- Job: body of a 64 mm toy robot wheel, 12 mm wide. It carries a soft tyre and a snap-on cap.
- Datum: the wheel's inner face, heights outward.
- Axle: straight-knurled 4.6 mm seat from -0.8 to its end at 6, with an M2.5 thread in the end. The knurl's teeth rise 0.12 above the seat, to 4.84 across.
- Bearing: its inner ring, 6.9 mm across, ends at -0.8. The drive's boss round it, 14.4 mm across, ends there too.
- Tyre: formed on this part in soft TPE. 50 dark cross ribs, 1.9 wide, must show between light lands, and a child must not peel it off.
- Cap: underside at 10.3. Two hooks, 6 wide, 12 to 13.5 mm from the axis on opposite sides, catch behind the inner face.
- Load: 0.30 N·m drive torque, 29 N upright, more in a topple.
- 40,000 a year.

The tyre decides the shape. Fifty fingers, 1.8 mm thick and 8.3 long, stand on a 2 mm disc at a radius of 29.5 to 31.3 mm. The soft material fills a 2 mm ring under them and comes out between them as the ribs. It is then locked in as well as bonded, and the finger tops are the light lands.

ABS suits a TPE grade that bonds to it. The part is moulded, and fingers, drum and spokes draw outward from one core.

0.30 N·m at the knurl's 2.3 mm radius is 130 N. The bore is 4.52 mm without draft and 6.7 mm long. A 1.6 mm web over the axle's end takes the screw. The nose stops 0.1 mm short of the bearing, since at 7.4 mm across it is wider than the inner ring that turns with it.

Six spokes tie the centre to a drum 2 mm thick. They leave two opposite places free for the cap's hook slots.

The model, in CadQuery:

```python
"""Wheel hub. A cage of white fingers, through which the tyre is moulded. It is pressed on the axle's knurl, in a bore without draft.
z runs outward along the axle from the robot's middle, so the wheel's inner face lies at z = 61."""

import math
import cadquery as cq

RIB_DRAFT = 0.5
PLAY = 0.2
LEAD_IN = 0.3
WHEEL_R, WHEEL_IN, WHEEL_OUT, LAND_R = 32, 61, 73, 31.3
RIBS, TREAD_RIB = 50, 1.9
WEB_T, CAP_T, TYRE_R, DRUM_R = 2, 1.7, (27.5, 29.5), 25.5
HOOK_R = 12
HOOK_T = 1.5
HOOK_W = 6
LID_X = 55.2
OUTER_BEARING = (5, 11, 5)
AXLE_X = (32, 67)
WHEEL_SEAT = 4.6
SEAT_PRESS = 0.08
AXLE_THREAD = 2.5
WHEEL_WEB = 1.6


def lean(length, draft):
    return abs(length) * math.tan(math.radians(draft))


def turned(profile):
    """Revolves a profile of (radius, height) about the z axis."""
    return cq.Workplane("XZ").polyline(profile).close().revolve(360, (0, 0, 0), (0, 1, 0))


TYRE_X = (WHEEL_IN + WEB_T, WHEEL_OUT - CAP_T)


def wheel_face():
    """A disc notched for the ends of the tyre's ribs."""
    root, tip = WHEEL_R - TREAD_RIB - 0.1, WHEEL_R + 2
    return (
        cq.Workplane("XY", origin=(0, 0, WHEEL_IN))
        .circle(LAND_R)
        .extrude(WEB_T)
        .polarArray((root + tip) / 2, 90, 360, RIBS)
        .slot2D(tip - root, TREAD_RIB)
        .cutBlind(WEB_T)
    )


def finger_outline(z, inset):
    """The land between two of the tread's ribs, drawn in by inset on all sides."""
    inner, outer = TYRE_R[1] + inset, LAND_R - inset
    a, b = (math.pi / RIBS - math.asin((TREAD_RIB / 2 + inset) / r) for r in (inner, outer))
    return (
        cq.Workplane("XY", origin=(0, 0, z))
        .moveTo(inner * math.cos(a), -inner * math.sin(a))
        .lineTo(outer * math.cos(b), -outer * math.sin(b))
        .threePointArc((outer, 0), (outer * math.cos(b), outer * math.sin(b)))
        .lineTo(inner * math.cos(a), inner * math.sin(a))
        .threePointArc((inner, 0), (inner * math.cos(a), -inner * math.sin(a)))
        .close()
        .val()
    )


start, end = TYRE_X
seat, nose = AXLE_X[1], LID_X + OUTER_BEARING[2] + 0.1

finger = cq.Solid.makeLoft(
    [finger_outline(start, 0), finger_outline(end, lean(end - start, RIB_DRAFT))], True
)
fingers = cq.Workplane("XY").polarArray(0, 0, 360, RIBS).eachpoint(lambda loc: finger.moved(loc))

hub = wheel_face()
hub = hub.union(turned([(DRUM_R, start), (TYRE_R[0], start), (TYRE_R[0] - 0.15, end), (DRUM_R + 0.15, end)]))
hub = hub.union(
    turned([(0, nose), (3.7, nose), (3.7, WHEEL_IN), (5, WHEEL_IN), (4.8, seat + WHEEL_WEB), (0, seat + WHEEL_WEB)])
)

length, width, draft = DRUM_R + 1 - 4, 1.2, 2 * lean(seat - start, RIB_DRAFT)
spoke = (
    cq.Workplane("XY", origin=(4 + length / 2, 0, start))
    .rect(length, width)
    .workplane(offset=seat - start)
    .rect(length - draft, width - draft)
    .loft(ruled=True)
)
for angle in (0, 45, 135, 180, 225, 315):
    hub = hub.union(spoke.rotate((0, 0, 0), (0, 0, 1), angle))

# the bore, with a lead-in at its mouth
bore_r = (WHEEL_SEAT - SEAT_PRESS) / 2
hub = hub.cut(
    turned([(0, nose), (bore_r + LEAD_IN, nose), (bore_r, nose + LEAD_IN), (bore_r, seat), (0, seat)])
)
hub = hub.cut(
    cq.Workplane("XY", origin=(0, 0, seat)).circle((AXLE_THREAD + 0.3) / 2).extrude(WHEEL_WEB)
)

hook_in, hook_out = HOOK_R - 0.9, HOOK_R + HOOK_T + 0.05
hub = hub.cut(
    cq.Workplane("XY", origin=(0, 0, WHEEL_IN))
    .pushPoints([(0, way * (hook_in + hook_out) / 2) for way in (1, -1)])
    .rect(HOOK_W + 2 * PLAY, hook_out - hook_in)
    .extrude(WEB_T)
)

hub = hub.union(fingers)

result = hub
```
